Please design the part that closes the lower stem bore of a DN500 butterfly valve and lets the valve stand on a level floor in store. The valve weighs 260 kg.

Datum: the underside of the body's lower hub, on the stem's axis, z up. The hub is 124 mm across, with a 70 mm bore and four M10 threads on a 100 mm circle at 45° to the pipe. An O-ring lies in the hub's own recess, 79.6 mm across, and needs a flat face against it.

Inside the bore turns the stem's bronze thrust ring, 68 mm across. Its underside lies at z = +5.6 mm and must be carried there; it bears the weight of stem and disc. Two M8 screw heads sit in that underside on a 26 mm circle.

The pipe's axis is 348 mm above the datum and should stand 395 mm above the floor. Shell test is 15 bar, in clean water; the chamber floods. Quantity: 400 a year.

One casting can be both plug and stand. Ductile iron suits the dished shape and the pressure, and at 400 a year a sand pattern pays.

The axis heights make it 395 - 348 = 47 mm high below the joint. A 69.9 mm spigot enters the hub and ends 5.6 mm up, where it carries the thrust ring. A recess in its top, 48 mm across and 2 mm deep, keeps the ring's screw heads from rubbing.

The middle is a 20 mm plate. At the shell test water pushes on it with π/4 × 79.6² × 1.5 = 7.5 kN, or 1.9 kN on each M10 bolt. Round the spigot the plate is flat, for the O-ring.

From the plate a cone spreads to a rounded bead, 258 mm across and 22 mm high. That is a much broader stand than the 124 mm hub. The dish leaves the bolt heads about 20 mm above the floor, so only the bead and the lugs outside it touch the floor.

The bead alone would not make the valve safe to leave standing in store. It bears only out to 118.5 mm from the stem's axis, and the valve is 1360 mm tall. Even with its weight right over the middle, a push of 260 × 9.81 × 118.5 / 1360 = 222 N at the top would tip it; the actuator hangs out to one side, so less will do. So the casting has four lugs outside the bead, 40 mm wide and 18 mm thick, with holes for M12 floor bolts on a 300 mm circle. Two lie along the pipe, beyond the valve's flange faces, and two across it, between the flanges, where a spanner reaches them.

Against a push of 1000 N at the top, the bolt on the far side would pull with 1000 × 1360 / (150 + 118.5) = 5070 N if it held alone, without the weight's help. Over the 21 mm from bolt to bead that bends its lug with 5070 × 21 / (40 × 18² / 6) = 49 MPa; ductile iron yields at about 250.

In store the valve must be bolted down through all four lugs before the sling comes off, and slung again before the bolts are undone. Out of its pipe and not bolted down, it must stay slung or be laid down: loose on its lugs it tips between two of them, over a line 150 × cos 45° + 20 = 126 mm from the axis, and 260 × 9.81 × 126 / 1360 = 236 N at the top is enough.

CAD program (FreeCAD, mm):

```python
"""Foot. The dished stand, whose middle closes the lower stem bore. In store it is bolted to the floor.

Origin: on the floor, on the stem's axis, z up; the brief's datum lies at z = 47.
"""

import math
import FreeCAD as App
import Part
from FreeCAD import Vector

AXIS_Z = 395  # pipe axis above the floor
BUSH_FROM = 242
BUSH_L = 90
THRUST_PLAY = 0.4
BUSH_END = BUSH_FROM + BUSH_L
STEM_FOOT = -BUSH_END - THRUST_PLAY
SPIGOT_PLAY = 0.1
LOWER_HUB_R = 62
BODY_FOOT = -348
THRUST_T = 10
THRUST_ROOM = 70
FOOT_RECESS = (48, 2)
FOOT_R, FOOT_BEAD, FOOT_PLATE = 129, 22, 20
FLOOR_BOLT_R, LUG_ROOT_R, LUG_W, LUG_T = 150, 120, 40, 18  # without floor bolts 236 N at the valve's top tip it
FOOT_H = AXIS_Z + BODY_FOOT
FOOT_SPIGOT = AXIS_Z + STEM_FOOT - THRUST_T
CLEARANCE = {3: 3.4, 4: 4.5, 5: 5.5, 6: 6.6, 8: 9, 10: 11, 12: 13.5, 14: 15.5, 20: 22}  # ISO 273


def polar(r, angle):
    return r * math.cos(math.radians(angle)), r * math.sin(math.radians(angle))


def circle_of(r, count, start=0):
    return [polar(r, start + 360 * k / count) for k in range(count)]


FOOT_BOLTS = circle_of(50, 4, 45)
FOOT_HOLES = CLEARANCE[10], FOOT_PLATE, [Vector(x, y, FOOT_H) for x, y in FOOT_BOLTS]
FLOOR_BOLTS = circle_of(FLOOR_BOLT_R, 4)  # along the pipe and across it, clear of the valve's flanges
FLOOR_HOLES = CLEARANCE[12], LUG_T, [Vector(x, y, LUG_T) for x, y in FLOOR_BOLTS]


def outline(points):
    """A closed face of (along, radius) points; a third number rounds that corner."""
    corners = [Vector(point[1], 0, point[0]) for point in points]
    joints = []
    for k, point in enumerate(points):
        p = corners[k]
        if len(point) == 2:
            joints.append((p, None, p))
            continue
        r = point[2]
        back = (corners[k - 1] - p).normalize()
        ahead = (corners[(k + 1) % len(corners)] - p).normalize()
        half = back.getAngle(ahead) / 2
        length = r / math.tan(half)
        middle = p + (back + ahead).normalize() * (r / math.sin(half) - r)
        joints.append((p + back * length, middle, p + ahead * length))

    edges = []
    for k, (start, middle, end) in enumerate(joints):
        edges.append(Part.LineSegment(joints[k - 1][2], start).toShape())
        if middle is not None:
            edges.append(Part.Arc(start, middle, end).toShape())
    return Part.Face(Part.Wire(edges))


def turned(points):
    """Revolves a half section of (along, radius) points."""
    return outline(points).revolve(Vector(0, 0, 0), Vector(0, 0, 1), 360)


def lug(place, root, width, height):
    """A round-ended lug on the floor, from the radius root out round a place."""
    way = Vector(place.x, place.y, 0).normalize()
    side = Vector(-way.y, way.x, 0) * (width / 2)
    a, b, c, d = way * root - side, place - side, place + side, way * root + side
    edges = [Part.LineSegment(a, b).toShape(), Part.Arc(b, place + way * (width / 2), c).toShape(),
             Part.LineSegment(c, d).toShape(), Part.LineSegment(d, a).toShape()]
    return Part.Face(Part.Wire(edges)).extrude(Vector(0, 0, height))


def pierce(shape, d, depth, places):
    """Holes through a wall of that depth, or with a flat floor."""
    return shape.cut([Part.makeCylinder(d / 2, depth, place, Vector(0, 0, -1)) for place in places])


bead, plate, r = FOOT_BEAD / 2 - 0.5, FOOT_H - FOOT_PLATE, (THRUST_ROOM - SPIGOT_PLAY) / 2
foot = turned([(plate, 0), (plate, 66, 6), (6, FOOT_R - FOOT_BEAD - 2, 6), (0, FOOT_R - FOOT_BEAD + 3, 5), (0, FOOT_R, bead), (FOOT_BEAD, FOOT_R, bead), (FOOT_BEAD, FOOT_R - FOOT_BEAD + 3, 8),
               (16, FOOT_R - FOOT_BEAD - 3, 5), (FOOT_H - 10, 68, 5), (FOOT_H, LOWER_HUB_R + 2), (FOOT_H, r), (FOOT_SPIGOT, r, 1), (FOOT_SPIGOT, 0)])
foot = foot.fuse([lug(Vector(x, y, 0), LUG_ROOT_R, LUG_W, LUG_T) for x, y in FLOOR_BOLTS])
foot = pierce(foot, *FOOT_RECESS, [Vector(0, 0, FOOT_SPIGOT)])
foot = pierce(foot, *FOOT_HOLES)
foot = pierce(foot, *FLOOR_HOLES)

result = foot
Part.show(result)
```
